- What it does: holds a pair of angular-contact bearings in their housing, on a measuring machine's upright ball screw.
- Datum: the outer face of the bearings, x = 0, load side toward +x; screw axis at y = z = 0.
- Bearings: 26 mm outside; their inner rings turn and must not be touched.
- Housing: its face is at x = -0.2, 60 mm wide, reaching z = +19. It can be tapped for M3.
- Screw: 12 mm diameter, passes through.
- The nut comes as near as x = 18. A rubber ring, 24 mm outside and at least 10 mm thick, is bonded on as a buffer between them.
- Room: a channel 64 mm wide, its floor at z = -22; a slide moves at z = +24.
- Load: up to 1.3 kN along the screw, either way.
- 150 a year.

The cap has to press on the outer rings only. A recess 21 mm wide and 1 mm deep leaves a ring-shaped land, 2.5 mm wide, on the bearings' outer edge. The housing's face stands 0.2 mm back, so the screws' whole pull goes into the rings.

It is a plate of 6061 aluminium, 42 x 34 x 6 mm, milled on both sides from flat bar. At 6 mm it leaves 12 mm for the rubber. Its top, at z = +17, stays below that of the housing.

Four M3 screws stand at y ±16 and z ±11, clear of the bearing seat and of the rubber. At 1.3 kN each takes 325 N. Their heads are sunk 3.2 mm, below the surface, with 2.8 mm of metal under them. The screw passes through a 13.5 mm hole with 0.75 mm of room all round.

The model, in CadQuery:

```python
"""Z bearing cap."""

import cadquery as cq

CLEARANCE = {2: 2.4, 3: 3.4, 4: 4.5, 5: 5.5, 6: 6.6, 8: 9, 10: 11}
COUNTERBORE = {2: 4.4, 3: 6.5, 4: 7.5, 5: 9.5, 6: 11, 8: 14, 10: 17.5}

d = 12
fixed = (10, 26, 8)  # bore, outside, width of the angular-contact bearings
crest = 19  # of the housings over the axis
CAP_T = 6

half, high = fixed[1] / 2 + 8, crest - 2

result = (
    cq.Workplane("YZ")
    .rect(2 * half, 2 * high)
    .extrude(CAP_T)
    .edges("|X")
    .fillet(4)
    .copyWorkplane(cq.Workplane("YZ"))
    .circle((d + 1.5) / 2)
    .cutBlind(CAP_T)
    .copyWorkplane(cq.Workplane("YZ"))
    .circle((fixed[1] - 5) / 2)
    .cutBlind(1)
    .copyWorkplane(cq.Workplane("YZ", origin=(CAP_T, 0, 0)))
    .rarray(2 * (fixed[1] / 2 + 3), 2 * (crest - 8), 2, 2)
    .cboreHole(CLEARANCE[3], COUNTERBORE[3], CAP_T - 2.8)
)
```
